- The sliding block of a vertical lift; it carries a swing arm in front of a closed tower.
- Datum: the plane of two 10 mm guide rods at x ±22, and the block's lower end.
- Polymer bushes on the rods, 12 mm outside and 15 long.
- Lead nut between the rods, from below: 14 mm body, M3 screws 10 mm in front and behind.
- Two jaws, flat against x ±44: M4 screws 20.5 in front, 10 and 50 up. They stay outside the tower; the block reaches them through slots from 14 to 25.5 in front.
- The tower's opening behind the slots is 71 mm wide; a motor stands 20 behind the rods.
- A 3 mm flag pin points back at x = 28, 54 up.
- Rods are free over 379 mm; the stroke is 235.
- Load: 30 N upward, 242 in front of the rods.
- 300 a year.

The long lever governs here: 30 N x 242 mm = 7.3 N m. At 60 mm high, with a bush in each end of each bore, the bush centres lie 45 mm apart. That gives 161 N a pair, 81 N a bush, or 0.5 MPa on 10 x 15 mm. A shorter block would raise both the pressure and the friction. The stroke and this height take 295 of the rods' 379 mm.

It is milled from 6061-T6, half from each end. The bush bores are then reamed right through in one set-up, since any error between their ends would make the lift bind.

In plan it is a T. The main block is 66 mm wide, 2.5 mm clear of the opening on each side, and ends 15 mm behind the rods, 5 short of the motor. Wings 9 mm thick pass through the 11.5 mm slots to the jaws and hold their M4 threads. The nut's 14 mm seat runs through the block, so the screw passes.

The part in FreeCAD (millimetres):

```python
"""Carriage. z = 0 is its lower end; y points back from the arm's swing axis, 94 in front of the rods.

JAW_CARRIAGE_SCREWS counts heights from the swing head's underside, 43 above the lower end.
"""

import math
import FreeCAD as App
import Part
from FreeCAD import Vector

RIGHT = Vector(1, 0, 0)
LEFT = Vector(-1, 0, 0)
BACK = Vector(0, 1, 0)
UP = Vector(0, 0, 1)
DOWN = Vector(0, 0, -1)
PITCH = {2: 0.4, 3: 0.5, 4: 0.7, 5: 0.8, 6: 1, 8: 1.25, 10: 1.5, 12: 1.75}  # ISO 261 coarse
LEAD_IN, PRESS = 0.4, 0.02  # PRESS: how far the seat of a pressed pin or ring is under size


def facing(way, points):
    """Places on a face, each a point and the way out of the face."""
    return [(Vector(*p), way) for p in points]


def above(z, points):
    return facing(UP, [(x, y, z) for x, y in points])


def below(z, points):
    return facing(DOWN, [(x, y, z) for x, y in points])


SCREW_AT = (0, 94)
RODS = [(-22, 94), (22, 94)]
CARRIAGE_H, CARRIAGE_Z, CARRIAGE_X, CARRIAGE_BACK, WING_Y = 60, -43, 33, 109, (69.5, 78.5)
BUSH = (12, 15)
NUT_SEAT_D = 14
NUT_SCREWS = [(0, 84), (0, 104)]
HOME_AT = (28, 122)
FLAG_Z = 54
HEAD_X = 44
JAW_CARRIAGE_SCREWS = [(73.5, -33), (73.5, 7)]


def corners(points):
    """Each corner (x, y, radius) as the start, middle and end of its blend."""
    out = []
    for k, (x, y, radius) in enumerate(points):
        here = Vector(x, y, 0)
        before, after = points[k - 1], points[(k + 1) % len(points)]
        a = (Vector(before[0], before[1], 0) - here).normalize()
        b = (Vector(after[0], after[1], 0) - here).normalize()
        half = a.getAngle(b) / 2
        reach = radius / math.tan(half)
        middle = here + (a + b).normalize() * (radius / math.sin(half) - radius)
        out.append((here + a * reach, middle, here + b * reach))
    return out


def outline(points):
    """The face inside a polygon whose corners carry a radius."""
    blends, edges = corners(points), []
    for (start, middle, end), following in zip(blends, blends[1:] + blends[:1]):
        edges.append(Part.Arc(start, middle, end).toShape())
        edges.append(Part.LineSegment(end, following[0]).toShape())
    return Part.Face(Part.Wire(edges))


def both_sides(half):
    """A polygon that is symmetric about x = 0, from its right half."""
    return half + [(-x, y, radius) for x, y, radius in reversed(half)]


def cut_all(shape, tools):
    for tool in tools:
        shape = shape.cut(tool)
    return shape


def drilled(shape, places, d, depth):
    return cut_all(shape, [Part.makeCylinder(d / 2, depth, p, way * -1) for p, way in places])


def pointed(shape, places, d, depth):
    """A blind hole that ends in the drill's point."""
    tools = []
    for p, way in places:
        bore = Part.makeCylinder(d / 2, depth, p, way * -1)
        point = Part.makeCone(d / 2, 0, 0.3 * d, p - way * depth, way * -1)
        tools.append(bore.fuse(point))
    return cut_all(shape, tools)


def sunk(shape, places, top, bottom):
    return cut_all(shape, [Part.makeCone(top / 2, bottom / 2, (top - bottom) / 2, p, way * -1) for p, way in places])


def tapped(shape, places, m, depth):
    """A blind thread, with the core drilled three pitches deeper."""
    shape = drilled(shape, places, m, depth)
    return drilled(shape, places, core(m), depth + 3 * PITCH[m])


def core(m):
    return round(m - PITCH[m] + 0.001, 1)


def seat(shape, places, d, depth):
    """A fitted bore with its lead-in."""
    shape = drilled(shape, places, d, depth)
    return sunk(shape, places, d + 2 * LEAD_IN, d)


def on_back(y, points):
    return facing(BACK, [(x, y, z) for x, z in points])


def on_side(x, points):
    """On the right side if x is positive, else on the left."""
    return facing(RIGHT if x > 0 else LEFT, [(x, y, z) for y, z in points])


def moved(points, by):
    return [(x + by[0], y + by[1]) for x, y in points]


profile = outline(both_sides([
    (HEAD_X, WING_Y[0], 1),
    (HEAD_X, WING_Y[1], 1),
    (CARRIAGE_X, WING_Y[1], 4.5),
    (CARRIAGE_X, CARRIAGE_BACK, 2),
]))
part = profile.extrude(Vector(0, 0, CARRIAGE_H))
part = seat(part, above(CARRIAGE_H, RODS), BUSH[0], CARRIAGE_H)
part = sunk(part, below(0, RODS), BUSH[0] + 2 * LEAD_IN, BUSH[0])
part = seat(part, below(0, [SCREW_AT]), NUT_SEAT_D, CARRIAGE_H)
part = tapped(part, below(0, NUT_SCREWS), 3, 8)
part = pointed(part, on_back(CARRIAGE_BACK, [(HOME_AT[0], FLAG_Z)]), 3 - PRESS, 8)
for x in (-HEAD_X, HEAD_X):
    part = tapped(part, on_side(x, moved(JAW_CARRIAGE_SCREWS, (0, -CARRIAGE_Z))), 4, 9)

result = part.removeSplitter()
Part.show(result)
```
